- One end wall of a cabinet on a cart's deck; it closes the cabinet, ties it to the deck and carries a radio receiver.
- Datum: foot of the tall back wall, at the deck. The cabinet is 420 mm long. Its 2 mm hood rises to 825 mm, runs level for 105 mm, then falls at 45° to 510 mm at the front. This wall is welded inside it.
- A door frame, 4 mm thick and 495 mm high, closes the front. A shelf, its top at 492 mm, is welded across.
- Three M12 deck bolts come up at 50, 210 and 370 mm, 20 mm in from the wall's outer face. They screw into weld nuts (DIN 929, 19 mm across flats) on top of this wall's foot.
- Receiver, 0.65 kg: M6 screws 128 mm along, at 200 and 352 mm up. Its cable gland, M20, sits 168 mm along and 88 mm up.
- Load: a person leaning, and the cart's jolts. Dusty hall. 100 a year.

Hood, frame and shelf brace this wall on all sides, so 2 mm DC01 sheet is stiff enough. It is laser cut with all its holes in one setting and then needs a single bend.

The outline follows the hood's inside, 2 mm in all round, and its upper corners are rounded by 2 mm to sit in the hood's bends. That closes the weld gap. At the front, the lower 495 mm is cut back to leave room for the 4 mm door frame.

The bend makes a foot, 44 mm wide, turned inward so that nothing sticks out for people to trip on. Three 15 mm holes meet the deck bolts and take the weld nuts' centring collars, which are 14.8 mm across. The usual 13.5 mm clearance hole for M12 would be 1.3 mm too small for the collar, and the nut couldn't sit flat to be welded. At 20 mm from the outer face there is sheet on both sides of a nut.

Two 6.6 mm holes hang the receiver, and a 20.5 mm hole takes the gland. The piece is powder coated after the cabinet is welded.

CAD program (build123d, mm):

```python
"""Near side."""

import math
from build123d import *

WELD_NUT_HOLE = 15  # takes the 14.8 collar of a DIN 929 M12 nut
M6_CLEAR = 6.6
CAB_L = 420
CAB_W = 1080
CAB_H = 825
CAB_FLAT = 105
SHEET, BEND_R = 2, 2
CAB_LOW = CAB_H - (CAB_L - CAB_FLAT)  # the desk slopes at 45 degrees
FRONT_H, FRAME_T, FOOT_W, FOOT_XS, FOOT_Y = 495, 4, 44, (50, 210, 370), 520
VENT_L, VENT_W, VENT_PITCH = 120, 6, 16
BUTTON_HOLE = 22.5
BIG_HOLE = 52.5
SHELF_Z = FRONT_H - 5
GAS_VENTS = [((210, SHELF_Z - 65), 2, 8), ((80, CAB_H - 65), 1, 3)]  # in the far side, at the top of each room: charging gas and heat leave here
RECEIVER_X = 128
RECEIVER_Z = 250
RECEIVER_SCREWS = (102, -50)
GLAND_AT, GLAND_HOLE = (168, 88), 20.5
ISOLATOR_AT = (140, 680)
SOCKET_AT = (235, 625)
PENDANT_SOCKET_AT = (140, 555)
PULL_AT = (365, 440)
UP = (Align.CENTER, Align.CENTER, Align.MIN)


def folded(path, t, r, plane):
    """Section of a bent sheet. path: the corners of its outside, turning right at each."""
    ways = [(Vector(b) - Vector(a)).normalized() for a, b in zip(path, path[1:])]
    normals = [Vector(w.Y, -w.X) for w in ways]
    inside = [Vector(p) + (a + b) * (t / (1 + a.dot(b))) for p, a, b in zip(path, normals[:1] + normals, normals + normals[-1:])]
    with BuildSketch(plane) as section:
        Polygon(*inside, *path[::-1], align=None)
        for corners, radius in ((inside, r), (path, r + t)):
            fillet([section.vertices().sort_by_distance(Vector(corner))[0] for corner in corners[1:-1]], radius)
    return section.sketch


def side_outline(near):
    """A side wall, inside the hood, with its cut-outs; it starts above the foot's bend."""
    mitre, foot = SHEET * math.tan(math.radians(22.5)), SHEET + BEND_R
    with BuildSketch() as outline:
        Polygon((SHEET, foot), (CAB_L - SHEET, foot), (CAB_L - SHEET, CAB_LOW - mitre), (CAB_FLAT - mitre, CAB_H - SHEET), (SHEET, CAB_H - SHEET), align=None)
        fillet([v for v in outline.vertices() if v.Y > foot + 1], BEND_R)
        if near:
            with Locations(*[(RECEIVER_X, RECEIVER_Z + up) for up in RECEIVER_SCREWS]):
                Circle(M6_CLEAR / 2, mode=Mode.SUBTRACT)
            with Locations(GLAND_AT):
                Circle(GLAND_HOLE / 2, mode=Mode.SUBTRACT)
        else:
            with Locations(ISOLATOR_AT, SOCKET_AT):
                Circle(BIG_HOLE / 2, mode=Mode.SUBTRACT)
            with Locations(PENDANT_SOCKET_AT):
                Circle(BUTTON_HOLE / 2, mode=Mode.SUBTRACT)
            with Locations(PULL_AT):
                Circle(GLAND_HOLE / 2, mode=Mode.SUBTRACT)
            for at, across, high in GAS_VENTS:
                with Locations(at):
                    with GridLocations(VENT_L + 20, VENT_PITCH, across, high):
                        SlotOverall(VENT_L, VENT_W, mode=Mode.SUBTRACT)
    return outline.sketch


near = True

inward, bend = 1 if near else -1, SHEET + BEND_R
foot = Plane(origin=(CAB_L / 2, 0, 0), x_dir=(0, inward, 0), z_dir=(inward, 0, 0))
with BuildPart() as side:
    extrude(Plane.XZ * side_outline(near), amount=SHEET, dir=(0, inward, 0))
    extrude(folded([(FOOT_W, 0), (0, 0), (0, bend + 1)], SHEET, BEND_R, foot), amount=CAB_L / 2 - SHEET, both=True)
    with Locations(*[(x, inward * (CAB_W / 2 - FOOT_Y), 0) for x in FOOT_XS]):
        Cylinder(WELD_NUT_HOLE / 2, SHEET, align=UP, mode=Mode.SUBTRACT)
    with Locations((CAB_L, 0, 0)):  # room for the door frame
        Box(2 * FRAME_T, 2 * FOOT_W, FRONT_H, align=UP, mode=Mode.SUBTRACT)

result = side.part
```
